A spring on a drive platform holds a patient's toes up. A therapist must be able to slacken it in one throw with one hand, at no more than 80 N, and tension it again the same way. Once shut, the lever has to stay shut without a catch.

From the lever's pivot:
- The deck is 28.5 mm below; its edge is 71 mm away on the side opposite the spring.
- The pivot is a shoulder screw with an M6 thread that is fixed in this part.
- The spring's other hook is on a pin 200.1 mm away and 3.3 mm lower.
- The spring has 5.24 N/mm. Relaxed, its two pins are 176 mm apart. Shut, it should be stretched 48 mm, with one step more and one less to choose from. From 48 mm, the foot's motion raises its pull to 320 N.
- The spring hangs on an M5 screw, beside the lever.

Two a year.

Slackening 48 mm in one half turn asks for a crank of 24 mm. Shut, the crank lies 8° past the spring's line, so the pull acts 3.3 mm beyond the pivot and holds the lever down with about 0.8 N m at neutral. A keel, 38 mm from the pivot, stands on the deck and is the stop.

Three M5 holes at 16, 24 and 32 mm give stretches of 40, 48 and 56 mm. In the inner one, about 8 mm of stretch stays when the lever is open.

The outer hole is the hardest to throw: about 5.6 N m at the worst angle. The handle is 86 mm long, which makes 65 N at its tip. That is with the foot at neutral. With the toes held fully down, the spring is about 13 mm longer and the outer hole takes about 7.4 N m, or 86 N, which is over the 80 N allowed; so the foot must be let up to neutral before the lever is thrown, either way. Its end passes the deck's edge by about 20 mm, so fingers get under it. Thrown over, the tip lies on the deck.

On the way there the hand lifts the lever only for the first 8°. Then the spring drives it over, with up to 65 N at the tip, or 86 N with the toes held fully down, and nothing in this part slows it: let go, it strikes the deck with up to 8 J, or 12 J with the toes down, enough to injure a finger. The therapist must hold it back with the thumb on top until the pull fades, shortly before the tip lands, and must then take the thumb away, as it is now between the handle and the deck. A plain handle gives no hint of this, so its front says HOLD BACK, THEN THUMB OFF, upright while the lever is shut. The capitals are about 3.6 mm high, which leaves about 1.6 mm between the two lines and at each edge of the handle; they are engraved 0.3 mm deep and filled with red paint. They warn, but slow nothing: a lever that is let go still strikes as hard.

But for the lettering, all this is one flat profile, milled from 10 mm 6061 plate, which gives the M6 and M5 threads enough depth.

CAD program (build123d, mm):

```python
"""Release lever."""

import math
from build123d import *

THIMBLE_ROOT = 8
THIMBLE_PIN = 5
ROCKER_AT = (50, 62)
SPRING_ARM = 45
ROCKER_ANGLE = 55
SHOULDER = (8, 12, 6, 11, 13, 5.5)
SPRING_WIRE = 4
SPRING_L = 236
CRANK = 24
CRANK_STEP = 8
PAST_CENTRE = 8
LEVER_L, LEVER_T, LEVER_RISE, LEVER_HUB, LEVER_TIP, LEVER_KEEL = 86, 10, 7, 8, 6, (38, 5)  # its keel: from the pivot, half width
WARNING = [("HOLD BACK", 2.6), ("THEN THUMB OFF", -2.6)]  # each line, and its height from the middle of the handle
WARNING_AT, WARNING_SIZE, WARNING_DEPTH = 62, 5, 0.3  # from the pivot, font size, depth; filled with red paint


def polar(r, angle):
    return r * math.cos(math.radians(angle)), r * math.sin(math.radians(angle))


def outline(corners):
    """A face through (x, y) corners; a third number rounds that corner."""
    face = Face(Wire.make_polygon([c[:2] for c in corners]))
    for x, y, *r in corners:
        if r:
            face = face.fillet_2d(r[0], [face.vertices().sort_by_distance((x, y, 0))[0]])
    return face if face.normal_at().Z > 0 else -face


ROUND_THIMBLE = THIMBLE_ROOT / 2 + 0.05
SPRING_EYE = polar(SPRING_ARM, ROCKER_ANGLE)
SPRING_UP = ROCKER_AT[1] - SPRING_EYE[1]
HOOK_REACH = ROUND_THIMBLE + SPRING_WIRE / 2
SPRING_ENDS = [ROCKER_AT[0] + SPRING_EYE[0] + HOOK_REACH - length for length in (0, SPRING_L)]
LEVER_X, LEVER_UP, _ = Vector(SPRING_ENDS[1] + HOOK_REACH, SPRING_UP) + polar(CRANK, PAST_CENTRE)
CRANK_HOLES = [polar(CRANK + k * CRANK_STEP, 180 + PAST_CENTRE) for k in (-1, 0, 1)]


def lever_outline():
    """Shut, seen from the front: its keel stands on the deck."""
    hub, tip, (x, half) = LEVER_HUB, Vector(polar(LEVER_L, 180 - LEVER_RISE)), LEVER_KEEL
    with BuildSketch() as lever:
        add(outline([(hub, hub, hub - 0.5), (-x - 14, hub), (-x - half, -LEVER_UP, 4), (-x + half, -LEVER_UP, 4), (12 - x, -12, 10), (hub, -hub, hub - 0.5)]))
        SlotCenterPoint(tip / 2, tip, 2 * LEVER_TIP)
        fillet(lever.vertices().sort_by_distance((-x - 12, 0, 0))[0], hub)
    return lever.face()


with BuildPart() as lever:
    with BuildSketch():
        add(lever_outline())
    extrude(amount=-LEVER_T)
    Hole(SHOULDER[2] / 2)
    with Locations(*CRANK_HOLES):
        Hole(THIMBLE_PIN / 2)
    with BuildSketch():  # the spring drives the lever over: the warning is upright while it is shut
        for line, up in WARNING:
            with Locations(Pos(*polar(WARNING_AT, 180 - LEVER_RISE)) * Rot(0, 0, -LEVER_RISE) * Pos(0, up)):
                Text(line, WARNING_SIZE, align=(Align.CENTER, Align.CENTER))
    extrude(amount=-WARNING_DEPTH, mode=Mode.SUBTRACT)

result = lever.part
```
